Design the crank-side half of a pedal platform with a rolling cleat latch in its middle. Distances x run from the latch centre towards the crank, y fore and aft, z up from the spindle axis.

- Outboard half: meets at x = 0; M4 tapped holes at (y, z) = (37.6, 2.5) and (-37.6, -2.5), in recesses 6.5 mm wide and 2 mm deep.
- Latch: sweeps 20.3 mm radius, to x = 16.3; the cleat needs open space to y = ±30.
- Latch sleeve: 12 mm, ends at x = 22.15, in a 12 x 13 x 4 bush with a 17 x 0.5 flange starting at x = 16.5, then a 12 x 1 O-ring.
- Spindle bush 10 x 14 x 10 from x = 23, then a 14 x 3 shaft seal; 715 N.
- A dust seal rubs the end face at 7.5 mm radius.
- One slide-in pad a face, on 2.8 mm beads at y = ±8.8, z = ±4.8.
- Four M4 x 8 grip screws a face.
- Platform at most 110 mm long, 22 mm thick.
- Mud and rocks; 20,000 a year.

Either face may be up, so the section repeats after half a turn about the spindle. That suits an extrusion in 6061-T6: ramps, ribs, pad grooves and the two openings that save mass all come from the die. The bar is then sawn, milled, bored, tapped and anodised.

The 14 mm bush seat sets the hub: 16 mm thick, with 1 mm of wall above and below. A shoulder at 23 mm stops the bush. From the latch's side the hub takes the flanged bush, then a closed 13.6 mm groove that squeezes the O-ring.

Two spigots, 6.42 mm across and 1.5 mm long, fit the other half's recesses and locate the joint, so the screws only clamp. Their heads are sunk to a seat at 27 mm.

The end face stands at 38.2 mm, flat for the dust seal. The window reaches 33.3 mm fore and aft. Pockets in the hub's shoulders stop the pads sliding.

The part in CadQuery (millimetres):

```python
"""Inboard body. Here x runs away from the crank, against the brief: the half lies at negative x, and only its spigots reach past the seam at x = 0."""

import math
import cadquery as cq

LEAD_IN = 0.3
DECK_Z, DECK_RISE = 7.7, 2.5  # height at the spindle, and degrees by which the concave deck rises
RAMP_Y, NOSE_Y, RAMP_R, NOSE_R = 39.1, 49.4, 2.5, 2
RIB_Y, RIB_PITCH, RIB_W, RIB_H, RIB_GAP_DEPTH = 23.2, 4.6, 2.8, 0.5, 0.4
GROOVE_Y, GROOVE_PITCH, GROOVE_W, GROOVE_DEPTH = 21.2, 5.2, 3.6, 0.9
FLANK = 0.6  # run of a rib's flank for each mm of its height
HUB_Z = 8
HUB_CROWN_R, HUB_EDGE_R, PAD_BED_W = 15, 0.4, 18
KEYHOLE_Y, KEYHOLE_Z, KEYHOLE_D = 8.8, 4.8, 2.8
OPENING = [(33, 6.3, 1), (14.4, 5.2, 3), (10.6, 0, 3.5), (15.2, -5.7, 4), (33, 0.3, 1.5)]
SIDE_X, SIDE_R = 39, 120
HUB_X, INBOARD_X = 17, 38.2
FACET_CENTRE, FACET_R, FACET_Z, FACET_ANGLE = (-85.5, 25), 130, 9, 24  # a cone about an upright axis, with its radius at that height
LIP_Y, LIP_ANGLE, RAIL_ANGLE = 10.9, 11, 10
WINDOW_X, WINDOW_Y, WINDOW_R = 24, 33.3, 3.5
REBATE_W, REBATE_Y, REBATE_DEPTH, REBATE_LEVEL_Y = 3.6, 39, 1.3, 30  # its floor follows the deck, then runs level
PIN_D = 4
PINS = [(7.9, 42.6), (23.7, 42.6), (7.2, -36.3), (23.7, -36.3)]  # x, y on one face of one half
M4_DRILL_D, PIN_TAP_DEPTH, PIN_DRILL_DEPTH = 3.3, 6.4, 7.5
SCREW_Y = 37.6
SCREW_Z = 2.5
SCREW_SEAT_X = 27
SCREW_CLEAR_D = 4.3
SCREW_HEAD_BORE = 7.5
SPIGOT_D = 6.5
SPIGOT_L = 1.5
SPIGOT_PLAY = 0.08
LINER_D = 13
LINER_L = 4
LINER_FLANGE_L = 0.5
GLAND_D = 13.6
GLAND_L = 1.3
GLAND_X = HUB_X - LINER_FLANGE_L + LINER_L
POCKET_D, POCKET_X, WEB_BORE = 12.3, 22.3, 10.5
BEARING_X = 23  # the shoulder that stops the spindle bush
BUSH_D = 14
TAB_L, TAB_Y, TAB_R = 3, 6, 1  # two tabs sit in the hub's shoulders, shut in by the flange of the sleeve's bush
HALF_TURN = (0, 180)


def deck(y):
    """Height of the platform's face."""
    return DECK_Z + abs(y) * math.tan(math.radians(DECK_RISE))


def rebate_floor(y):
    return deck(min(abs(y), REBATE_LEVEL_Y)) - REBATE_DEPTH


def turn(part, angle):
    """Turn a part about the spindle."""
    return part.rotate((0, 0, 0), (1, 0, 0), angle)


def rounded(corners):
    """A sketch from corners (x, y) or (x, y, radius)."""
    points = [c[:2] for c in corners]
    sketch = cq.Sketch().polygon(points + points[:1])
    for x, y, r in (c for c in corners if len(c) == 3):
        sketch = sketch.vertices(cq.selectors.NearestToPointSelector((x, y, 0))).fillet(r).reset()
    return sketch


def bore(d, x0, x1, y=0, z=0):
    return cq.Workplane("YZ", origin=(x0, y, z)).circle(d / 2).extrude(x1 - x0)


def body_blank():
    """The extruded section: ramp, grooves, pad bed and ribs on each face, and two openings."""
    top = [(-NOSE_Y, -deck(NOSE_Y), NOSE_R), (-RAMP_Y, deck(RAMP_Y), RAMP_R)]
    run = FLANK * GROOVE_DEPTH
    for y in (GROOVE_Y + GROOVE_PITCH, GROOVE_Y):
        steps = [(y + GROOVE_W, 0), (y + GROOVE_W - run, GROOVE_DEPTH), (y + run, GROOVE_DEPTH), (y, 0)]
        top += [(-u, deck(u) - down) for u, down in steps]
    top += [(-PAD_BED_W / 2, deck(PAD_BED_W / 2)), (-PAD_BED_W / 2, KEYHOLE_Z), (PAD_BED_W / 2, KEYHOLE_Z), (PAD_BED_W / 2, deck(PAD_BED_W / 2))]
    for i in range(3):
        y, before, after = RIB_Y + i * RIB_PITCH, -RIB_GAP_DEPTH * (i > 0), -RIB_GAP_DEPTH * (i < 2)
        steps = [(y + FLANK * before, before), (y + FLANK * RIB_H, RIB_H), (y + RIB_W - FLANK * RIB_H, RIB_H), (y + RIB_W - FLANK * after, after)]
        top += [(u, deck(u) + up) for u, up in steps]
    section = rounded(top + [(-c[0], -c[1], *c[2:]) for c in top])
    blank = cq.Workplane("YZ").placeSketch(section).extrude(INBOARD_X)

    edge_z = HUB_Z - HUB_CROWN_R + math.sqrt(HUB_CROWN_R**2 - KEYHOLE_Y**2)
    crown = (
        cq.Workplane("YZ")
        .moveTo(-KEYHOLE_Y, -edge_z)
        .lineTo(-KEYHOLE_Y, edge_z)
        .threePointArc((0, HUB_Z), (KEYHOLE_Y, edge_z))
        .lineTo(KEYHOLE_Y, -edge_z)
        .threePointArc((0, -HUB_Z), (-KEYHOLE_Y, -edge_z))
        .close()
        .extrude(INBOARD_X)
    )
    blank = blank.union(crown)

    opening = cq.Workplane("YZ").placeSketch(rounded(OPENING)).extrude(INBOARD_X)
    for angle in HALF_TURN:
        blank = blank.cut(turn(opening, angle))

    keyholes = (
        cq.Workplane("YZ")
        .rarray(2 * KEYHOLE_Y, 2 * KEYHOLE_Z, 2, 2)
        .circle(KEYHOLE_D / 2)
        .extrude(INBOARD_X)
    )
    return (
        blank.cut(keyholes)
        .edges("|X")
        .filter(
            lambda e: KEYHOLE_Y - KEYHOLE_D / 2 < abs(e.Center().y) < KEYHOLE_Y
            and abs(e.Center().z) > KEYHOLE_Z + HUB_EDGE_R
        )
        .fillet(HUB_EDGE_R)
    )


def window_corners(wider, far):
    """One side of a window from the hub's lip to the seam; wider moves its rail outward, far is its cross bar."""
    lip, rail = math.tan(math.radians(LIP_ANGLE)), math.tan(math.radians(RAIL_ANGLE))
    x = (WINDOW_X + wider + rail * (WINDOW_Y - LIP_Y + lip * HUB_X)) / (1 + rail * lip)
    return [(HUB_X, LIP_Y), (x, LIP_Y + lip * (x - HUB_X), WINDOW_R), (WINDOW_X + wider + rail * (WINDOW_Y - far), far, WINDOW_R), (-1, far)]


def window_outline(wider=0, far=WINDOW_Y):
    """The opening in a half; wider and far give the rebate, which reaches into the cross bar opposite the ramp."""
    return rounded([(x, -y, *r) for x, y, *r in window_corners(wider, WINDOW_Y)[::-1]] + window_corners(wider, far))


def tab_pockets():
    """Cut into the shoulders of one face of a hub, and open toward the latch."""
    return (
        cq.Workplane("XY", origin=(0, 0, KEYHOLE_Z))
        .pushPoints([(HUB_X, s * (TAB_Y + KEYHOLE_Y) / 2) for s in (1, -1)])
        .rect(2 * TAB_L, KEYHOLE_Y - TAB_Y)
        .extrude(HUB_Z)
        .edges("|Z")
        .fillet(TAB_R)
    )


def body_half():
    """The half with its seam at x = 0, drawn on the outboard side."""
    floor = [(y, rebate_floor(y)) for y in (-NOSE_Y, -REBATE_LEVEL_Y, 0, REBATE_LEVEL_Y, NOSE_Y)]
    above_floor = (
        cq.Workplane("YZ", origin=(-SIDE_X, 0, 0))
        .polyline(floor + [(0, NOSE_Y)])
        .close()
        .extrude(2 * SIDE_X)
    )
    rebate = (
        cq.Workplane("XY")
        .placeSketch(window_outline(REBATE_W, REBATE_Y))
        .extrude(NOSE_Y / 2)
        .intersect(above_floor)
    )

    flare, reach = math.tan(math.radians(FACET_ANGLE)), 12
    cone = cq.Solid.makeCone(
        FACET_R + (FACET_Z + reach) * flare,
        FACET_R + (FACET_Z - reach) * flare,
        2 * reach,
        cq.Vector(*FACET_CENTRE, -reach),
        cq.Vector(0, 0, 1),
    )
    facet = cq.Workplane(obj=cone).rotate((*FACET_CENTRE, 0), (*FACET_CENTRE, 1), 180)

    side = cq.Workplane("XY", origin=(SIDE_X - SIDE_R, 0, -reach)).circle(SIDE_R).extrude(2 * reach)
    window = cq.Workplane("XY", origin=(0, 0, -reach)).placeSketch(window_outline()).extrude(2 * reach)
    liner_seat = (
        cq.Workplane("XY")
        .polyline([(HUB_X, 0), (GLAND_X, 0), (GLAND_X, LINER_D / 2), (HUB_X + LEAD_IN, LINER_D / 2), (HUB_X, LINER_D / 2 + LEAD_IN)])
        .close()
        .revolve(360, (0, 0, 0), (1, 0, 0))
    )
    half = (
        body_blank()
        .intersect(side)
        .cut(window)
        .cut(liner_seat)
        .cut(bore(GLAND_D, GLAND_X, GLAND_X + GLAND_L))
        .cut(bore(POCKET_D, GLAND_X, POCKET_X))
        .cut(bore(WEB_BORE, 0, SIDE_X))
    )

    cutters = [rebate]
    for d, depth in ((M4_DRILL_D, PIN_DRILL_DEPTH), (PIN_D, PIN_TAP_DEPTH)):
        for x, y in PINS:
            cutters.append(cq.Workplane("XY", origin=(x, y, deck(y) - depth)).circle(d / 2).extrude(reach))
    cutters.append(tab_pockets())

    for angle in HALF_TURN:
        half = half.intersect(turn(facet, angle))
        for cutter in cutters:
            half = half.cut(turn(cutter, angle))
    return half


r = (SPIGOT_D - SPIGOT_PLAY) / 2
spigot = (
    cq.Workplane("YZ", origin=(0, SCREW_Y, SCREW_Z))
    .circle(r)
    .extrude(SPIGOT_L)
    .faces(">X")
    .edges()
    .chamfer(LEAD_IN)
)
screw_hole = bore(SCREW_CLEAR_D, SPIGOT_L, -SIDE_X, SCREW_Y, SCREW_Z)
screw_head = bore(SCREW_HEAD_BORE, -SCREW_SEAT_X, -SIDE_X, SCREW_Y, SCREW_Z)

body = body_half().mirror("YZ").cut(bore(BUSH_D, -BEARING_X, -SIDE_X))
for angle in HALF_TURN:
    body = (
        body.union(turn(spigot, angle))
        .cut(turn(screw_hole, angle))
        .cut(turn(screw_head, angle))
    )

result = body
```
